- Joins the left and right legs of a belt conveyor's frame. Each pair of legs has one tie at the bottom and one at the top; all are the same part.
- Legs: 60 mm square tubes, with inner faces 1450 mm apart.
- Bottom place: starts 85 mm above the floor. Foot plates, 90 mm along the tie and 70 mm across it, are welded beneath, centred 670 mm either side of the middle.
- Top place: the legs end 780 mm above the floor, and the belt's return run passes at 787 mm.
- Load: 515 kg of conveyor and board on four feet. On an uneven floor two feet may carry it all.
- 240 a year.

The feet stand 85 mm inboard of the legs' centres, so the bottom tie carries the conveyor in bending. With two feet bearing, each takes 2.5 kN: 2500 x 85 = 213 N m. A 60 x 60 x 4 mm tube with rounded corners has a modulus of about 14,500 mm³, which gives 15 MPa.

Stress is therefore no issue. The 60 mm size matches the legs, so the faces line up for welding, and gives the foot plates a flat seat.

The top tie only keeps the legs square, but using the same piece saves a second tube size. Flush with the leg tops, it lies 7 mm under the belt. Whether the belt sags onto it depends on tension and is to be tested.

Each is S235 tube, sawn square to 1450 mm, without holes.

The model, in OpenSCAD:

```openscad
// Outfeed tie.
//
// X runs along the tie and Z up. The origin is the tube's centre: 115 above the floor in the bottom place, 750 in the top one.

$fn = 96;

OUT_HALF = 790;
OUT_T = 3;
OUT_INSIDE = OUT_HALF - OUT_T;
OUT_TUBE = 60;

module rectangle_rounded(wide, high, radius) {
    offset(r = radius)
        square([wide - 2 * radius, high - 2 * radius], center = true);
}

// Hollow section to EN 10219, along X.
module box_tube(wide, high, wall, length) {
    rotate([90, 0, 90])
        linear_extrude(height = length, center = true)
            difference() {
                rectangle_rounded(wide, high, 2 * wall);
                rectangle_rounded(wide - 2 * wall, high - 2 * wall, wall);
            }
}

box_tube(OUT_TUBE, OUT_TUBE, 4, 2 * (OUT_INSIDE - 2 - OUT_TUBE));
```
